The search winding of a metal detector needs a carrier that holds it flat under a robot's arm. The winding is wound and potted in the carrier itself, as a ring 334 mm inside, 364 mm outside and 10 mm deep. A 5 mm lead comes down near the middle and must reach it protected. The arm ends in a fork 17.2 mm wide with an M6 nylon screw across it, 22 mm above the carrier's top and over its centre; a rubber washer, squeezed to 1.6 mm, on each side holds the tilt by friction, and the fork leaves 16 mm above the screw's axis. A flat cover, cut away for 55 mm either side of the centre, is glued on top and a skid below. Grass and stones may push on the rim with 15 N. No metal is allowed. Five are needed a year.

With metal ruled out and five a year to make, I print it in PA12: ring, crossbar and lug come as one piece, with no mould and no joints to work loose.

The ring is 370 mm across, 21 mm wide and 13 mm deep. The winding lies in a channel open at the top, with 3 mm of nylon on both sides and below. A single bar across the middle carries the lug, and an 8 × 8 mm groove in one half of it leads the cable to the winding. The cover closes the channel and the groove, except where the cable enters beside the lug.

That grooved half is the bar's weakest place. 15 N at the rim bends it with 2.4 Nm, about 6 MPa, which PA12 bears easily.

The lug is 14 mm thick, what the fork leaves between its squeezed washers. It widens to 48 mm where it meets the bar, and its 11 mm radius round the 6.6 mm hole clears the fork when the coil is tilted.

The model, in OpenSCAD:

```openscad
// Coil former. z = 0 is its top, under the cover.

$fn = 360;

CLEARANCE = 6.6;  // M6
LUG_W = 14;
LUG_RISE = 22;
LUG_R = 11;
COIL_D = 370;
COIL_W = 21;
COIL_H = 13;
eps = 0.01;

function polar(r, angle, centre = [0, 0]) =
    centre + r * [cos(angle), sin(angle)];

module coil_plan() {
    difference() {
        circle(d = COIL_D);
        circle(r = COIL_D / 2 - COIL_W);
    }
    square([COIL_D - COIL_W, COIL_W], center = true);
}

// The lug's foot reaches 1 into the bar.
module lug() {
    rotate([90, 0, 0])
        linear_extrude(LUG_W, center = true) {
            polygon([
                [-24, -1], [24, -1], [24, 0],
                polar(LUG_R, 30, [0, LUG_RISE]),
                polar(LUG_R, 150, [0, LUG_RISE]),
                [-24, 0]
            ]);
            translate([0, LUG_RISE])
                circle(LUG_R);
        }
}

module winding() {
    rotate_extrude()
        translate([COIL_D / 2 - COIL_W + 3, -COIL_H + 3])
            square([COIL_W - 6, COIL_H - 3 + eps]);
}

difference() {
    union() {
        translate([0, 0, -COIL_H])
            linear_extrude(COIL_H)
                coil_plan();
        lug();
    }

    winding();

    // Pocket along the bar, open into the winding
    translate([-COIL_D / 2 + 10, -4, -8])
        cube([COIL_D / 2 - 10 - 26, 8, 8 + eps]);

    // Hole through the lug
    translate([0, 0, LUG_RISE])
        rotate([90, 0, 0])
            cylinder(d = CLEARANCE, h = LUG_W + 2 * eps, center = true);
}
```
